Inside a robot's forearm, a hollow shaft takes the bend drive from the elbow to the wrist while a second shaft, 15 mm thick, turns inside it. From the rear end, a wheel with a 30 mm bore and a 6 × 6 × 20 key sits at 0 to 33 mm, a 30 mm ball bearing at 37 to 44 mm and a 30 mm lip seal at 178.5 to 188.5 mm. A coupling with a 29.96 mm bore is shrunk on from 552 to 582 mm, where the shaft must end; the coupling's own bearing stands 610 mm from the first. The inner shaft runs in two drawn-cup needle bearings, 21 mm outside and 16 mm long, one at each end. Torque reaches 35 N m and speed 1,670 rpm; 1,200 shafts are needed yearly.

Every outside seat is 30 mm, so the part can be one plain length of ground, hardened hollow shaft with a 20 mm bore. It is sawn to 582 mm and needs no turning along its length. The ground surface also serves the lip seal.

The torque is light: 35 N m gives about 8 MPa of shear in the full tube. The bare tube's first whirling speed over 610 mm is about 11,800 rpm, seven times its working speed.

Each end has a cone, 0.5 mm off the radius and 2 mm long, to lead bearing and coupling on. The needle seats are 16 mm deep. The rear one is reamed to 20.98 mm for a tight cup; the front one is reamed to 21 mm, because the coupling's shrink closes it. The thinnest place is under the keyseat, with 1 mm left where it overlaps the rear needle seat.

The part in CadQuery (millimetres):

```python
"""Bend tube."""

import cadquery as cq

LEAD_IN = 0.5
PIN_PRESS = 0.02  # off the rear needle seat, so that its cup sits tight
KEY_WIDTH, KEY_LENGTH, KEY_SHAFT_DEPTH = 6, 20, 3.5
B_TUBE_D, B_TUBE_WALL, B_TUBE_REAR, B_TUBE_FRONT, B_TUBE_KEY = 30, 5, 199, 781, 23
NEEDLE_D = 21
NEEDLE_LENGTH = 16
B_TUBE_LENGTH = B_TUBE_FRONT - B_TUBE_REAR
SHAFT_CONE = (0.5, 2)  # lead-in on both ends: off the radius, long; a fitting sleeve leads the lip seal over cone and keyseat

less, run = SHAFT_CONE
outer = B_TUBE_D / 2
bore = outer - B_TUBE_WALL
rear_seat = (NEEDLE_D - PIN_PRESS) / 2
front_seat = NEEDLE_D / 2

# half section: x is the radius, y runs along the tube
tube = (
    cq.Workplane("XZ")
    .polyline([
        (outer - less, 0),
        (outer, run),
        (outer, B_TUBE_LENGTH - run),
        (outer - less, B_TUBE_LENGTH),
        (front_seat + LEAD_IN, B_TUBE_LENGTH),
        (front_seat, B_TUBE_LENGTH - LEAD_IN),
        (front_seat, B_TUBE_LENGTH - NEEDLE_LENGTH),
        (bore, B_TUBE_LENGTH - NEEDLE_LENGTH),
        (bore, NEEDLE_LENGTH),
        (rear_seat, NEEDLE_LENGTH),
        (rear_seat, LEAD_IN),
        (rear_seat + LEAD_IN, 0),
    ])
    .close()
    .revolve(360, (0, 0), (0, 1))
)

# What an end mill takes out of a shaft, on +x.
keyseat = (
    cq.Workplane("YZ", origin=(outer - KEY_SHAFT_DEPTH, 0, B_TUBE_KEY))
    .slot2D(KEY_LENGTH, KEY_WIDTH, 90)
    .extrude(KEY_SHAFT_DEPTH + 1)
)

result = tube.cut(keyseat)
```
